On a drone's vacuum-formed ASA canopy, 2.3 mm thick, this panel closes a window in the left flank and gives it a crisp-edged recess 5 to 10 mm deep, which the forming tool can't release. Measured on the flank's outer face, forward from the drone's centre and up from the rim, the window runs 1.5 mm outside the pentagon (29, 140.4), (244, 160.5), (285, 115.4), (266, 89.3), (6, 89.3) mm, with 9.5 mm corner radii; a battery notch, whose edge slants from 102 mm forward at the rim to 86 mm at its top, 113 mm up, and whose upper corner is rounded to 10 mm, cuts through the lower rear corner and must stay clear. It sees sun, rain, propeller wash and vibration but no other load, and 100 are made a year.

At 100 a year a mould isn't worth having, so the panel is milled from 8 mm ASA sheet. The same plastic as the canopy cements well to it, and weathers and expands alike.

The recess is 6 mm deep, which leaves a 2 mm floor. Its sides are bevelled at 45°, and a cutter leaves their upper edge crisp. Around the bevel a 1 mm land lies flush with the flank. The land fits the window with 0.5 mm of play all round, so the panel finds its own place while the cement sets.

Behind the canopy's skin the panel widens into a flange. Its face lies 2.3 mm below the land, exactly the skin's thickness, and gives the cement its area. Wind can't pull the panel out, because the flange is larger than the window.

The flange and the recess are both cut off along the battery notch, so nothing stands in the way of the pack's leads, which pass through it.

The part in CadQuery (millimetres):

```python
"""Left panel. x runs backward from the drone's centre, y up the flank from the rim, and z outward from the flank's outer face."""

import math
import cadquery as cq

RIM_Z = 537
SKIN = 2.3
FLANK = (90, 265, -4.5)
PANEL, PANEL_FLANGE = [(29, 677), (244, 697), (285, 652), (266, 626), (6, 626)], [(20, 687), (249, 707), (292, 652), (274, 614), (-8, 614)]
PANEL_DEPTH = 6
PANEL_T = 8
PANEL_R = 2
PANEL_LAND = 1
BAY_W = 204
BAY_TOP = 650
BAY_R = 10
FLARE = 8


def on_flank(corners):
    return [(-x, (z - RIM_Z) / math.cos(math.radians(FLANK[2]))) for x, z in corners]


def panel_outline(depth):
    """The panel's bevel so far under the flank; above it, the outline grows on in the same way."""
    return (
        cq.Workplane("XY")
        .polyline(on_flank(PANEL))
        .close()
        .offset2D(-PANEL_DEPTH - PANEL_R, "intersection")
        .offset2D(PANEL_DEPTH + PANEL_R - depth, "arc")
    )


def battery_bay():
    """As seen from the side, over the rim."""
    height = BAY_TOP - RIM_Z
    top = BAY_W / 2 - height * math.tan(math.radians(FLARE))
    return (
        cq.Workplane("XY")
        .polyline([(-BAY_W / 2, 0), (BAY_W / 2, 0), (top, height), (-top, height)])
        .close()
        .extrude(PANEL_T, both=True)
        .edges("|Z and >Y")
        .fillet(BAY_R)
    )


def panel_flange():
    return (
        cq.Workplane("XY", origin=(0, 0, -PANEL_T))
        .polyline(on_flank(PANEL_FLANGE))
        .close()
        .extrude(PANEL_T - SKIN)
        .edges("|Z")
        .fillet(4)
    )


recess = cq.Solid.makeLoft(
    [panel_outline(depth).val().translate(cq.Vector(0, 0, -depth)) for depth in (PANEL_DEPTH, 0)],
    True,
)

result = (
    panel_outline(-PANEL_LAND)
    .extrude(-PANEL_T)
    .union(panel_flange())
    .cut(battery_bay())
    .cut(cq.Workplane(obj=recess))
)
```
